This gear turns an impact drill's spindle, and its rear face makes the blows. Take the spindle's shoulder as zero, rearwards positive.

The spindle's seat is 10.015 mm across with a 3 mm Woodruff key that stands 1.2 mm proud between 0.2 and 9.8. The pinion runs 25.59 mm off the axis, with teeth from 1.5 to 12.5: 7 teeth, module 0.7, 20 degrees, right-hand helix of 10 degrees, profile shift +0.7, tip 6.9 mm, root 4.2 mm.

A fixed ratchet faces the gear: 16 teeth 0.6 mm high, on a ring 17 to 24 mm across, with tips at 11.6 and roots at 12.2. The gear slides 1.6 mm back to mesh with it fully. A spring 12.3 mm across presses on the gear's rear face at 10.

The spindle should turn at 3,000 rpm with the pinion at 27,900, and stalls at 12 Nm. The gears run in grease. Quantity: 100,000 a year.

27,900 to 3,000 rpm with 7 pinion teeth asks for 65. The helix is left-hand, and a shift of -0.7 balances the pinion's, so the centres stay at 25.59 mm. The tip circle is 46.6 mm, and the teeth are thinned by 0.15 mm for backlash.

Sintered steel suits a piece with a ratchet on its face: pressing forms the 16 ramps and the keyway along the axis. The helical teeth are hobbed afterwards, and the bore is ground after hardening.

The toothed rim is 8 mm wide, from 2 to 10, so it stays on the pinion's teeth through the whole stroke. A 20 mm hub fills the first 2 mm up to the shoulder and leaves 3.5 mm over the keyway. Each ramp climbs over 60% of its pitch and falls over 20%, so the tool is lifted gently and dropped fast. The ramps start 8.5 mm from the axis, outside the spring.

The model, in FreeCAD:

```python
"""Gear. With stock in its bore it is the blank, which has no teeth yet.

z runs to the rear, and the spindle's shoulder, the brief's zero, lies at z = 23.5.
"""

import math
import FreeCAD as App
import Part
from FreeCAD import Vector

MODULE, HELIX, PRESSURE = 0.7, 10, 20
GEAR_BACKLASH = 0.15
GEAR_TEETH = 65
SHIFT = 0.7
GEAR_D = 46.6
GEAR_X, HUB_X, HUB_D, GEAR_BORE = (25.5, 33.5), 23.5, 20, 10
KEYWAY_W = 3.01
KEYWAY_DEPTH = 1.5
KEYWAY_R = 0.3
BLOWS = 16
LIFT = 0.6
RAMP = [(-0.3, 0), (0.3, LIFT), (0.4, LIFT), (0.6, 0)]  # one tooth: share of the pitch, height
RAMP_R = (8.5, 12)


def tan(degrees):
    return math.tan(math.radians(degrees))


def disc(diameter, z0, z1):
    return Part.makeCylinder(diameter / 2, z1 - z0, Vector(0, 0, z0))


def spline(points):
    curve = Part.BSplineCurve()
    curve.interpolate(points)
    return curve.toShape()


def helical_teeth(teeth, tip_d, shift, helix, backlash, z0, z1):
    """An involute wheel from z0 to z1, with a tooth on +x at z0."""
    pitch_r = MODULE * teeth / 2 / math.cos(math.radians(helix))
    alpha = math.atan(tan(PRESSURE) / math.cos(math.radians(helix)))
    base_r, root_r = pitch_r * math.cos(alpha), pitch_r - MODULE * (1.25 - shift)
    half = (math.pi / 2 + 2 * shift * tan(PRESSURE)) / teeth - backlash / 2 / pitch_r + math.tan(alpha) - alpha

    def polar(r, angle):
        return Vector(r * math.cos(angle), r * math.sin(angle), 0)

    def flank(r, way, turn):
        roll = math.acos(min(base_r / r, 1))
        return polar(r, turn + way * (half - math.tan(roll) + roll))

    radii = [root_r + (tip_d / 2 - root_r) * k / 6 for k in range(7)]
    pitch = 2 * math.pi / teeth
    outline = []
    for k in range(teeth):
        turn = k * pitch
        rising = [flank(r, -1, turn) for r in radii]
        falling = [flank(r, 1, turn) for r in reversed(radii)]
        outline += [
            spline(rising),
            Part.Arc(rising[-1], polar(tip_d / 2, turn), falling[0]).toShape(),
            spline(falling),
            Part.Arc(falling[-1], polar(root_r, turn + pitch / 2), flank(root_r, -1, turn + pitch)).toShape(),
        ]

    # sweep straight up the axis, with a helix on the pitch cylinder to guide the twist
    height = z1 - z0
    axis = Part.Wire([Part.makeLine(Vector(0, 0, 0), Vector(0, 0, height))])
    lead = 2 * math.pi * pitch_r / abs(tan(helix))
    guide = Part.makeHelix(lead, height, pitch_r, 0, helix < 0)
    sweep = Part.BRepOffsetAPI.MakePipeShell(axis)
    sweep.setAuxiliarySpine(guide, True, 0)
    sweep.add(Part.Wire(outline), False, False)
    sweep.build()
    sweep.makeSolid()
    return sweep.shape().translated(Vector(0, 0, z0))


def ramps():
    """The percussion teeth, standing on z = 0; turning clockwise climbs the long side."""
    sections = []
    for r in RAMP_R:
        points = [Vector(r, r * tan(share * 360 / BLOWS), height) for share, height in RAMP]
        sections.append(Part.makePolygon(points + points[:1]))
    tooth = Part.makeLoft(sections, True, True)
    return Part.makeCompound(
        [tooth.rotated(Vector(0, 0, 0), Vector(0, 0, 1), 360 * k / BLOWS) for k in range(BLOWS)]
    )


def gear_bore(stock):
    length = GEAR_X[1] - HUB_X
    keyway = Part.makeBox(GEAR_BORE / 2 + KEYWAY_DEPTH, KEYWAY_W, length, Vector(0, -KEYWAY_W / 2, HUB_X))
    upright = [e for e in keyway.Edges if abs(e.tangentAt(e.FirstParameter).z) > 0.9]
    keyway = keyway.makeFillet(KEYWAY_R, upright)
    return disc(GEAR_BORE - 2 * stock, HUB_X, GEAR_X[1]).fuse(keyway)


stock = 0

if stock:
    wheel = disc(GEAR_D, *GEAR_X)
else:
    wheel = helical_teeth(GEAR_TEETH, GEAR_D, -SHIFT, -HELIX, GEAR_BACKLASH, *GEAR_X)

gear = (
    wheel.fuse(disc(HUB_D, HUB_X, GEAR_X[0]))
    .fuse(ramps().translated(Vector(0, 0, GEAR_X[1])))
    .cut(gear_bore(stock))
)

result = gear
Part.show(result)
```
